In a robot vacuum, filtered air leaves the side of a removable bin and enters a blower; this piece closes the blower's scroll and leads the air in. Measured from the impeller's axis, the scroll's rim runs 23 to 28 mm out to an outlet edge 24 mm behind, with bosses for 2.2 mm thread-forming screws at (behind, up) (−25, 12), (−19, −20.5) and (18, −19) mm. The 40 mm impeller turns at up to 18,000 rpm, 0.6 mm inside the rim's plane. The bin's flat side leans away from that plane by 0.6° as it rises: it stands 12.73 mm off at 16 mm below the axis, and 13.15 mm off at 24 mm above. Its filter window is 38 × 32 mm, centred 4 mm above the axis; a 4 mm foam seal must be squeezed between them as the bin slides past. Suction is 1 kPa, fingers must not reach the blades when the bin is out, and 500,000 are needed a year.

Pressure is slight: 1 kPa over a 44 × 40 mm collar is 1.8 N. Moulded ABS with a 2 mm plate is enough, and it follows the scroll's outline to close it, held by three screws.

The filter window is rectangular and the impeller's eye is round. A collar 44 × 40 mm outside and 38 × 34 mm inside stands out from the plate, so air gathers from the whole filter before it enters the eye. The collar ends 9.9 mm from the scroll's rim. That leaves 2.83 mm to the bin at the collar's lower edge and 3.25 mm at its upper edge, as the bin's side leans away. So the 4 mm foam is squeezed all round, but by 1.17 mm at the bottom and only 0.75 mm at the top. Its 3 mm edge backs the foam.

The eye narrows from 26 to about 23 mm to lead the air in. Four bars 1.4 mm thick cross it with 4 mm gaps, which keep fingers off the blades. They cover about a quarter of the opening; I accept that loss in exchange for a guard that can't be left off. Plate, collar and bars all form along one draw.

CAD program (CadQuery, mm):

```python
"""Blower inlet. x runs rearward, y up, and z from the bin toward the scroll.
The impeller's axis is at x = 104, y = 38, and the scroll's rim lies in the plane z = 75."""

import math
import cadquery as cq

DRAFT = 0.6
SMALL_CLEAR = 2.5
FAN_AT = (104, 38)
FAN_D = 40
INLET_X = 65.1
SCROLL_X = 75
EYE_D, GRILLE_BARS, GRILLE_PITCH = 26, 4, 5.4  # the bars keep fingers out of the impeller
SEAL = (82, 126, 22, 62)
SEAL_R = 9
FAN_SCREWS = [(79, 50), (85, 17.5), (122, 19)]


def polar(r, angle, at=(0, 0)):
    return at[0] + r * math.cos(math.radians(angle)), at[1] + r * math.sin(math.radians(angle))


def block(x0, x1, y0, y1, z0, z1, r, lean=DRAFT):
    """A block with rounded corners from z0 to z1, its sides leaning in on the way."""
    section = cq.Sketch().rect(x1 - x0, y1 - y0).vertices().fillet(r).reset()
    return (
        cq.Workplane("XY", origin=((x0 + x1) / 2, (y0 + y1) / 2, z0))
        .placeSketch(section)
        .extrude(z1 - z0, taper=lean)
    )


def volute(grow):
    """Opens from the tongue, round below and ahead of the impeller, to the outlet above and behind it."""
    y, z = FAN_AT
    r = FAN_D / 2 + grow
    lip = polar(FAN_D / 2 + 1, 20, FAN_AT)[1] - grow  # the outlet's floor
    tongue = y + math.sqrt((r + 1) ** 2 - (lip - z) ** 2), lip
    mouth = y + 24
    return (
        cq.Workplane("XY", origin=(0, 0, SCROLL_X - 2))
        .moveTo(*tongue)
        .threePointArc(polar(r + 2, -70, FAN_AT), polar(r + 3.6, 200, FAN_AT))
        .threePointArc(polar(r + 4.8, 145, FAN_AT), (y, z + r + 5.6))
        .lineTo(mouth, z + r + 5.6)
        .lineTo(mouth, lip)
        .close()
    )


screws = cq.Workplane("XY", origin=(0, 0, SCROLL_X - 2)).pushPoints(FAN_SCREWS)
eye = cq.Solid.makeCone(
    EYE_D / 2,
    EYE_D / 2 - 2 * math.tan(math.radians(35)),
    2,
    cq.Vector(*FAN_AT, SCROLL_X - 2),
    cq.Vector(0, 0, 1),
)
grille = (
    cq.Workplane("XY", origin=(*FAN_AT, SCROLL_X))
    .rarray(1, GRILLE_PITCH, 1, GRILLE_BARS)
    .rect(EYE_D + 2, 1.4)
    .extrude(-4, taper=DRAFT)
)

result = (
    volute(2.2)
    .extrude(2)
    .union(screws.circle(5.6 / 2).extrude(2))
    .union(block(*SEAL, SCROLL_X - 2, SCROLL_X, SEAL_R, 0))
    .union(block(*SEAL, SCROLL_X - 2, INLET_X, SEAL_R))
    .cut(block(SEAL[0] + 3, SEAL[1] - 3, SEAL[2] + 3, SEAL[3] - 3, INLET_X, SCROLL_X - 2, 6))
    .cut(cq.Workplane(obj=eye))
    .cut(screws.circle(SMALL_CLEAR / 2).extrude(2, combine=False))
    .union(grille)
)
```
